Please design the fixed foot of the drone's rotor motors, 400,000 a year. It carries the stator and the standing spindle on which the rotor turns.

All heights are from the mount's flat face, with the spindle's axis as centre. The mount has four M5 threads at ±17 and ±21 mm. The spindle is 28.05 mm across up to a height of 17 mm and is pressed in from the mount's side, until its flange meets the base. The flange, 33.9 mm across and 2.5 mm thick, lies in a bore in the mount. The stator has a 70.06 mm bore, is 33 mm high, sits at a height of 10 mm and is bonded. Its windings hang 3 mm lower, between radii of 39 and 49 mm. The turning magnet ring, 112 mm outside, starts at 8.5 mm. The pod's cover closes round a 110 mm edge.

Torque peaks at 19 N m and thrust at 300 N, along the axis either way. Cooling air and three phase leads must pass through. The rotors throw up dust and spray.

Stator and rotor must run concentric across a small air gap, so the stator's seat and the spindle's bore are turned in one chucking. Apart from the four drilled screw holes, the rest can stay as cast, which makes A380 die casting the natural process at this volume.

A thin plate, 3 to 4 mm, carries two rings. The outer one is the 70 mm seat, 26 mm high, with a shoulder at 10 mm for the stator. The bond sees only 19 N m / (0.035 m x 5,720 mm²) = 0.09 MPa. The inner boss holds the spindle over 16 mm, and a chamfer leads it in. The four screws stand between the two rings, 27 mm from the axis, and take about 180 N each from the torque.

Six slots between radii of 39 and 50 mm lie right under the windings, for air and leads. A 2 mm rim stiffens the plate's edge. It ends at 7 mm, so the magnet ring clears it by 1.5 mm.

The part in build123d (millimetres):

```python
"""Motor base. With stock: the casting, before its seats are turned. The mount's flat face lies at z = 58."""

import math
from collections import namedtuple
from build123d import *

ADD = Mode.ADD
CUT = Mode.SUBTRACT
ASIDE = Mode.PRIVATE
BOTH = (-1, 1)
UP = (0, 0, 1)


def sin(angle):
    return math.sin(math.radians(angle))


def cos(angle):
    return math.cos(math.radians(angle))


def tan(angle):
    return math.tan(math.radians(angle))


def polar(radius, angle):
    return radius * cos(angle), radius * sin(angle)


Bore = namedtuple("Bore", "at along d depth thread reamed lead", defaults=(0, False, 0))
PITCH = {3: 0.5, 4: 0.7, 5: 0.8, 6: 1.0, 8: 1.25, 10: 1.5}
CLEAR = {3: 3.4, 4: 4.5, 5: 5.5, 6: 6.6}
MOUNT_TOP = 58
BASE_SCREWS = [(17 * a, 21 * b) for a in BOTH for b in BOTH]
BASE_R, BASE_TOP, SEAT_D, SEAT_TOP, BOSS_TOP = 55, 62, 70, 94, 74
STATOR_Z = 68
SPINDLE_FIT = 28
COVER_END = 65


def box(w, h, r=0, at=(0, 0)):
    """The corners of a rectangle."""
    return [(at[0] + a * w / 2, at[1] + b * h / 2, r) for a, b in ((-1, -1), (1, -1), (1, 1), (-1, 1))]


def outline(corners, inset=0):
    """A sketch through corners (x, y) or (x, y, radius), drawn in by inset."""
    spots = [Vector(*c[:2]) for c in corners]
    hand = math.copysign(1, sum(a.cross(b).Z for a, b in zip(spots, spots[1:] + spots[:1])))
    runs = []
    for k, corner in enumerate(corners):
        come, go = (spots[k] - spots[k - 1]).normalized(), (spots[(k + 1) % len(spots)] - spots[k]).normalized()
        spot = spots[k] + Vector(0, 0, hand).cross(come + go) * (inset / (1 + come.dot(go)))
        if len(corner) > 2 and corner[2]:
            radius = max(corner[2] - inset * math.copysign(1, hand * come.cross(go).Z), 0.3)
            half = come.get_angle(go) / 2
            runs.append([spot - come * radius * tan(half), spot + (go - come).normalized() * radius * (1 / cos(half) - 1), spot + go * radius * tan(half)])
        else:
            runs.append([spot])
    edges = []
    for run, following in zip(runs, runs[1:] + runs[:1]):
        edges += [Edge.make_three_point_arc(*run)] if len(run) > 1 else []
        edges.append(Edge.make_line(run[-1], following[0]))
    return Face(Wire(edges))


def pad(corners, start, end, draft=0, on=Plane.XY, mode=ADD, inset=0):
    """Extrudes a sketch between two heights over a plane; draft narrows it toward the end."""
    foot = on.offset(start) * outline(corners, inset)
    if not draft:
        return extrude(foot, end - start, dir=on.z_dir, mode=mode)
    return loft([foot, on.offset(end) * outline(corners, inset + abs(end - start) * tan(draft))], ruled=True, mode=mode)


def spin(profile, at=(0, 0), on=Plane.XY, mode=ADD):
    """Revolves a profile of (radius, height) about the plane's normal through a point."""
    origin = on.from_local_coords(at[:2])
    return revolve(Plane(origin, x_dir=on.x_dir, z_dir=-on.y_dir) * outline(profile), Axis(origin, on.z_dir), mode=mode)


def post(d, start, end, at=(0, 0), draft=0, on=Plane.XY, mode=ADD):
    """A round boss or hole; draft narrows it toward the end."""
    return spin([(0, start), (d / 2, start), (d / 2 - abs(end - start) * tan(draft), end), (0, end)], at, on, mode)


def drill(bores):
    """Drilled, reamed and tapped holes."""
    for bore in bores:
        core = (bore.d - PITCH[bore.d] if bore.thread else bore.d) / 2
        wall = [(bore.d / 2, bore.thread), (core, bore.thread), (core, bore.depth)] if 0 < bore.thread < bore.depth else [(bore.d / 2, bore.depth)]
        mouth = [(bore.d / 2 + bore.lead + 1, -1), (bore.d / 2, bore.lead)] if bore.lead else [(bore.d / 2, -1)]
        spin([(0, -1), *mouth, *wall, (0, bore.depth + 0.6 * core)], on=Plane(bore.at, z_dir=bore.along), mode=CUT)


def sector(inner, outer, start, end):
    """The sketch of a part of a ring."""
    middle = (start + end) / 2
    return Face(Wire([Edge.make_three_point_arc(polar(inner, start), polar(inner, middle), polar(inner, end)), Edge.make_line(polar(inner, end), polar(outer, end)),
                      Edge.make_three_point_arc(polar(outer, end), polar(outer, middle), polar(outer, start)), Edge.make_line(polar(outer, start), polar(inner, start))]))


BASE_HOLES = [Bore((x, y, MOUNT_TOP), UP, CLEAR[5], 4.2) for x, y in BASE_SCREWS]


def base_lead_in(mode=ASIDE):
    return post(SPINDLE_FIT + 1.2, MOUNT_TOP, MOUNT_TOP + 2, draft=45, mode=mode)


stock = 0

seat, fit = SEAT_D / 2, SPINDLE_FIT / 2
with BuildPart() as base:
    bore = [(fit - stock, BOSS_TOP), (fit - stock - 0.5, MOUNT_TOP)] if stock else [(fit, BOSS_TOP), (fit, MOUNT_TOP)]
    outside = [(seat + stock + 0.5, STATOR_Z + stock), (seat + stock, SEAT_TOP)] if stock else [(seat, STATOR_Z), (seat, SEAT_TOP - 0.5), (seat - 0.5, SEAT_TOP)]
    spin([(BASE_R, MOUNT_TOP), (BASE_R - 0.2, COVER_END), (BASE_R - 2, COVER_END), (BASE_R - 2.4, BASE_TOP - 1), (seat + 2.2, BASE_TOP - 1), (seat + 2, STATOR_Z + stock), *outside,
          (seat - 2, SEAT_TOP), (seat - 3, BASE_TOP, 0.6), (fit + 4.4, BASE_TOP, 1), (fit + 4, BOSS_TOP), *bore])
    base_lead_in(CUT)
    for k in range(6):  # cooling air, and the phase leads
        extrude(Plane.XY.offset(MOUNT_TOP) * sector(39, 50, 60 * k + 8, 60 * k + 52), 3.5, dir=UP, taper=-5, mode=CUT)
    pad(box(10, 30, at=(BASE_R + 4.5, 0)), MOUNT_TOP, COVER_END, -1, mode=CUT)  # a flat for the gate
    if not stock:
        drill(BASE_HOLES)

result = base.part
```
